- This piece takes the rubbing and the tread of a shoe cleat on top of a plastic pedal body.
- Datum: centre of the cleat, x fore and aft, y across.
- Body below: a flat 18 mm wide runs across under the middle, with flat wings at both ends. The seat lies 1 mm below the wanted tread face.
- The body has four 2 mm pilot holes at x = ±12.5, y = ±24.8 mm, for 2.5 mm screws with 4.7 mm countersunk heads.
- The cleat must be supported over at least 50 mm across, and nothing may stand above the tread face.
- The plate's front edge is also the cleat's stop: convex, and 10.2 mm ahead of the datum at its middle.
- Load: 900 N downwards, with grit, as the cleat swivels.
- Wet, muddy and salty roads.
- 100,000 a year.

Grit under a swivelling cleat would wear the plastic, so the face is 1 mm stainless 304, which also stands salt without a coating. It is pierced, countersunk and blanked in a progressive die, then tumbled.

The waist is about 18 mm wide, to match the flat beneath it. The tread therefore presses the plate onto the body and does not bend it between the screws. Ears at both ends reach out to the holes and bring the support to 56.8 mm. The front edge bows forward by a little over 1 mm, so that at its middle the cleat stops against steel and not against the plastic.

Each 3.3 mm hole has a 90 degree countersink to 4.7 mm. It is 0.7 mm deep, so the heads sink flush and 0.3 mm of straight hole remains. About 2 mm of metal, two thicknesses, is left between hole and edge, enough for clean piercing.

The model, in FreeCAD:

```python
"""Wear plate, drawn upside down: tread face at z = 0, the body's side at z = 1; the front is at -x."""

import FreeCAD as App
import Part
from FreeCAD import Vector

PLATE_T, PLATE_HALF, EAR_R, CLEAT_STOP = 1, 9, 3.6, 1.3
SCREW_HEAD = 4.7
SCREW_HOLE = 3.3
SCREWS = [(x, side * 24.8) for x in (-12.5, 12.5) for side in (1, -1)]


def plate_outline():
    """Corners (x, y) of the wear plate; its convex front edge is the cleat's stop."""
    x, y = max(SCREWS)
    ear = [(PLATE_HALF, y - EAR_R), (x + EAR_R, y - EAR_R), (x + EAR_R, y + EAR_R)]
    half = ear + [(-a, b) for a, b in ear[::-1]]
    return half + [(-PLATE_HALF - CLEAT_STOP, 0)] + [(a, -b) for a, b in half[::-1]]


def upright_edges(shape):
    """Edges of the plate that run along z, each with its x and y."""
    edges = [e for e in shape.Edges if e.BoundBox.ZLength > PLATE_T / 2]
    return [(e, e.CenterOfMass.x, e.CenterOfMass.y) for e in edges]


corners = [Vector(x, y, 0) for x, y in plate_outline()]
plate = Part.Face(Part.makePolygon(corners + corners[:1])).extrude(Vector(0, 0, PLATE_T))

# Outer corners of the ears, their inner corners, then the front edge
ear_end = max(SCREWS)[0] + EAR_R
plate = plate.makeFillet(EAR_R - 0.3, [e for e, x, y in upright_edges(plate) if abs(x) > ear_end - 0.1])
plate = plate.makeFillet(
    1.5, [e for e, x, y in upright_edges(plate) if abs(x) < PLATE_HALF + 0.1 and abs(y) < 22]
)
plate = plate.makeFillet(60, [e for e, x, y in upright_edges(plate) if x < -PLATE_HALF and abs(y) < 0.1])

result = plate
for x, y in SCREWS:
    result = result.cut(Part.makeCylinder(SCREW_HOLE / 2, PLATE_T + 2, Vector(x, y, -1)))
    result = result.cut(Part.makeCone(SCREW_HEAD / 2, 0, SCREW_HEAD / 2, Vector(x, y, 0)))

Part.show(result)
```
